A washing drum spins at 560 rpm. Linen is loaded through openings in its flat ends, and each opening needs a door leaf. Distances are from the drum's axis, along the opening's centre line.

- The end is 6 mm sheet. The opening has a straight inner side at 349 mm, an outer arc of 670 mm radius, and two sides at 48° to the centre line, whose lines meet on it at 27 mm.
- Two weld-on hinges with 16 mm barrels share an axis at 322 mm, 8 mm above the sheet, centred 280 mm either side.
- A ledge 8 mm high on the sheet, with its inner face at 690 mm radius and reaching 35° to each side, can take outward load. It is welded on against the shut leaf, so that no play is left between them.
- A latch with an M22 body sits at 640 mm.
- The machine's wall is 55 mm from the sheet.
- Hot alkaline water; linen must not snag.
- 240 a year.

In the spin the leaf's own weight pulls it outward, so a thin one is better. In 4 mm stainless 304 it weighs about 8.8 kg, with its centre at 489 mm. It pulls outward with 8.8 x 3,439 x 0.489 = 14.8 kN.

Hinges should not carry that. The outer arc is cut to 690 mm, so that it bears on the ledge over about 840 mm; the edge pressure is only 4.4 MPa. The leaf overlaps the opening by 20 mm on every side, which keeps linen in. Its straight side at 329 mm just meets the hinge barrels for welding.

Corners are rounded to 30 mm so that nothing snags. A single 22.5 mm hole takes the latch. The leaf is flat and laser-cut, with no ribs to catch linen.

The part in OpenSCAD (millimetres):

```openscad
// Pocket door.

$fn = 96;

lid_chord = 329;
lid_r = 690;
lid_angle = 48;
lid_t = 4;
lid_latch = 640;
lid_fillet = 30;
latch_d = 22.5;
arc_step = 0.5; // degrees per facet of the outer arc

function polar(r, angle) = [r * cos(angle), r * sin(angle)];

chord_y = lid_chord * tan(lid_angle);

module outline() {
    polygon(concat(
        [[lid_chord, -chord_y]],
        [for (a = [-lid_angle : arc_step : lid_angle]) polar(lid_r, a)],
        [[lid_chord, chord_y]]
    ));
}

linear_extrude(height = lid_t)
    difference() {
        offset(r = lid_fillet)
            offset(delta = -lid_fillet)
                outline();
        translate([lid_latch, 0])
            circle(d = latch_d);
    }
```
